- Cover of the two-cell AA bay in the back of a child's radio handset. Only a tool may open it, and the M2 x 5 pan-head screw must stay with it when it is off.
- Datum: the bay's centre and the handset's outer face; depths run inward.
- Recess in the handset: 58.8 x 32.4 mm, 1.5 deep, round the bay's mouth of 56 x 29.6 mm. The ledge between them carries the cover.
- At one end a pocket 6.8 mm wide and 3.8 deep runs out to 36.9 mm from the centre, 6 mm off the long axis: below it, seen from outside with this end on the right. An M2 brass insert lies in its floor at 33.6 mm.
- At the other end two slots, 7.6 mm wide and 7.4 mm each side of the long axis, run 2.9 mm under the edge, at depths of 1.6 to 3.2. Each also cuts through the ledge, down to 3.2.
- The cells begin at a depth of 1.65 mm; their springs push lengthwise, not on the cover.
- It lies under the fingers. 100,000 a year.

One screw is enough if the other end hooks in. Two tongues, 7 mm wide and about 1 mm thick, enter the slots and reach 1.8 mm under the edge. The cover then swings shut like a door.

The plate is 58.4 x 32 mm, 0.2 mm clear all round, and 1.5 mm thick, so it lies flush and stays off the cells. Its edges lean 6 degrees, which helps it swing in.

An ear fills the pocket down to the insert. The screw head is seated 2 mm deep, which sinks it 0.4 mm below the surface, and 3.2 mm of the screw is left for the insert. On the ear's inner side a pocket of 4.1 x 0.5 mm takes a nylon washer that grips the thread, so the loosened screw stays with the cover.

It is moulded in ABS and gated on a tongue's tip, which is hidden in use. Three shallow grooves run lengthwise. They give a finger some grip across the cover, but none lengthwise, the way it is drawn off its hooks. They must be turned to run crosswise.

The model, in build123d:

```python
"""Handset hatch."""

import math
from build123d import *

DRAFT = 1
FINE_DRAFT = 0.6  # unless a call gives its own, as all do here
WALL = 1.6
THIN = 1.4
RIB = 1.2
PLAY = 0.1  # across the washer in its pocket
FIT = 0.2  # on each side of the screw and its head
TONGUE_Z = WALL + 0.15  # a hatch tongue's underside
HATCH_T = 1.5
EAR_REACH = 5.6  # from the bay's wall to the hatch screw
EAR_Z = 3.8  # where the hatch's ear meets its boss
HATCH_SEAT_Z = 2
HATCH_SCREW = (2, 5)  # ISO 7045 M2 x 5
HATCH_WASHER = (4, 0.5)  # diameter, thickness: it grips the thread behind the ear and keeps the screw with its hatch
TONGUE_W = 7
TONGUE_L = 2
PAD_BAY = (56, 29.6, 16.2)
PAD_EAR_Y = 6


def lean(height, degrees=DRAFT):
    return abs(height) * math.tan(math.radians(degrees))


def cut(*tools):
    add(tools, mode=Mode.SUBTRACT)


def box_outline(x0, x1, y0, y1):
    return [(x0, y0), (x1, y0), (x1, y1), (x0, y1)]


def inset(points, by):
    """The polygon moved inward."""
    corners = [Vector(p) for p in points]
    turn = math.copysign(1, sum(a.cross(b).Z for a, b in zip(corners, corners[1:] + corners[:1])))
    moved = []
    for a, b, c in zip(corners[-1:] + corners[:-1], corners, corners[1:] + corners[:1]):
        u, v = (b - a).normalized(), (c - b).normalized()
        step = Vector(-u.Y - v.Y, u.X + v.X) * (turn * by / (1 + u.dot(v)))
        moved.append((b.X + step.X, b.Y + step.Y))
    return moved


def prism(points, z0, z1, draft=DRAFT):
    """The polygon at z0 drawn out to z1, narrowing by the draft; a negative draft widens."""
    foot = [(*p, z0) for p in points]
    head = [(*p, z1) for p in inset(points, lean(z1 - z0, draft))]
    sides = [[foot[k - 1], foot[k], head[k], head[k - 1]] for k in range(len(points))]
    return Solid(Shell([Face(Wire.make_polygon(face)) for face in (foot, head, *sides)]))


def slab(x0, x1, y0, y1, z0, z1, draft=FINE_DRAFT):
    return prism(box_outline(x0, x1, y0, y1), z0, z1, draft)


def turned(profile, at=(0, 0)):
    """A solid of revolution about z from its (radius, z) corners."""
    return Pos(*at) * Solid.revolve(Face(Wire.make_polygon([(r, 0, z) for r, z in profile])), 360, Axis.Z)


def peg(d, z0, z1, at=(0, 0), draft=FINE_DRAFT):
    """A round of diameter d at z0 that narrows towards z1; a negative draft widens."""
    return turned([(0, z0), (d / 2, z0), (d / 2 - lean(z1 - z0, draft), z1), (0, z1)], at)


size = PAD_BAY
ear_y = PAD_EAR_Y

x, y, screw = size[0] / 2 + THIN - 0.2, size[1] / 2 + THIN - 0.2, (size[0] / 2 + EAR_REACH, ear_y)
with BuildPart() as lid:
    add(slab(-x, x, -y, y, HATCH_T, 0, 6))
    add(slab(x - 1, screw[0] + 3.1, ear_y - 3.2, ear_y + 3.2, HATCH_T, 0, 2))
    add(slab(x + 0.4, screw[0] + 3.1, ear_y - 3.2, ear_y + 3.2, HATCH_T, EAR_Z, 2))
    cut(peg(HATCH_WASHER[0] + 2 * FIT, HATCH_SEAT_Z, 0, screw, -DRAFT), peg(HATCH_SCREW[0] + 2 * FIT, HATCH_SEAT_Z, EAR_Z, screw, 0),
        peg(HATCH_WASHER[0] + PLAY, EAR_Z - HATCH_WASHER[1], EAR_Z, screw, -DRAFT))
    for s in (-1, 1):
        middle = s * size[1] / 4
        add(slab(-x - TONGUE_L, -x + 1.2, middle - TONGUE_W / 2, middle + TONGUE_W / 2, TONGUE_Z, WALL + RIB, 2))
        add(slab(-x, -x + 1.2, middle - TONGUE_W / 2, middle + TONGUE_W / 2, HATCH_T, TONGUE_Z, 0))
    for k in (-1, 0, 1):  # grip lines
        cut(slab(-x / 2, x / 2, ear_y + 2.4 * k - 0.5, ear_y + 2.4 * k + 0.5, 0, 0.3, 10))

result = lid.part
```
